- Job: guard the top of a servo motor's inner end against knocks and falling objects. The motor lies level at a robot's shoulder.
- Datum: motor axis, at the outer face of the round flange that carries it.
- Motor: 220 square, standing out 325 from that face; plugs underneath; it needs air round it.
- Flange: 440 across, with M16 screw heads 16 high on a 405 circle.
- Fixing points: two M8 threads in the flange, 80 either side of the axis and 135 above it, each with a 20 long sleeve on the face.
- The guard must come off upward with the motor in place.
- Load: its own weight, shaking and an occasional knock.
- Indoors, dusty.
- 300 a year.

A guard with no working load can be one piece of folded sheet. I use 3 mm mild steel, cut by laser and bent on the press brake, then painted. It needs no welds.

The roof is 346 wide and 140 deep, with its top 205 above the motor axis. That leaves about 92 of air over the motor and 60 at each side. The two side walls hang 110, to 15 below the motor's top. The back wall is 90 high, so it ends 5 above the motor and the hood lifts straight off.

Two 9 mm holes in the back wall meet the M8 threads. On the 20 mm sleeves the wall clears the M16 heads by 4. The holes are far enough from the bends to be cut in the flat. The outer end and the underside stay open for air and plugs. The inside bend radius is 3, one sheet thickness.

The model, in OpenSCAD:

```openscad
// Motor hood, drawn upside down: the roof's top face lies on z = 0, and the walls rise from it along +Z.
// The back wall is at -Y. The motor axis runs along Y at x = 0, z = 205, and the flange's outer face is at y = -90.

$fn = 96;
eps = 0.5;

CLEAR_8 = 9;

HOOD_LENGTH = 346;
HOOD_WIDTH = 140;
HOOD_GAUGE = 3;
HOOD_SIDE = 110;  // height of the walls at -X and +X
HOOD_BACK = 90;   // height of the wall at -Y
HOOD_TOP = 205;
HOOD_SCREW_Z = 135;
HOOD_SCREW_X = 80;

// Edges of the flat floor, where the bends start
x1 = HOOD_LENGTH / 2 - 2 * HOOD_GAUGE;
y0 = -HOOD_WIDTH / 2 + 2 * HOOD_GAUGE;
y1 = HOOD_WIDTH / 2;
relief = 0.5;  // from the end of a wall to the neighbouring bend

function arc(centre, r, from, to, steps = $fn / 4) =
    [for (i = [0:steps])
        let (a = from + (to - from) * i / steps)
        centre + r * [cos(a), sin(a)]];

// Section of a wall and its bend; the inner bend radius is one gauge.
module leg(edge, height, t = HOOD_GAUGE) {
    centre = [edge - 2 * t, 2 * t];
    polygon(concat(
        [[edge - 3 * t, 0]],
        arc(centre, 2 * t, -90, 0),
        [[edge, height], [edge - t, height]],
        arc(centre, t, 0, -90),
        [[edge - 3 * t, t]]
    ));
}

module side_wall() {
    translate([0, y1, 0])
        rotate([90, 0, 0])
            linear_extrude(y1 - y0 - relief)
                leg(HOOD_LENGTH / 2, HOOD_SIDE);
}

module back_wall() {
    mirror([0, 1, 0])
        translate([-x1 + relief, 0, 0])
            rotate([90, 0, 90])
                linear_extrude(2 * (x1 - relief))
                    leg(HOOD_WIDTH / 2, HOOD_BACK);
}

module fold() {
    translate([-x1, y0, 0])
        cube([2 * x1, y1 - y0, HOOD_GAUGE]);
    side_wall();
    mirror([1, 0, 0]) side_wall();
    back_wall();
}

module hood_holes() {
    for (x = [-HOOD_SCREW_X, HOOD_SCREW_X])
        translate([x, -HOOD_WIDTH / 2 - eps, HOOD_TOP - HOOD_SCREW_Z])
            rotate([-90, 0, 0])
                cylinder(d = CLEAR_8, h = HOOD_GAUGE + 2 * eps);
}

difference() {
    fold();
    hood_holes();
}
```
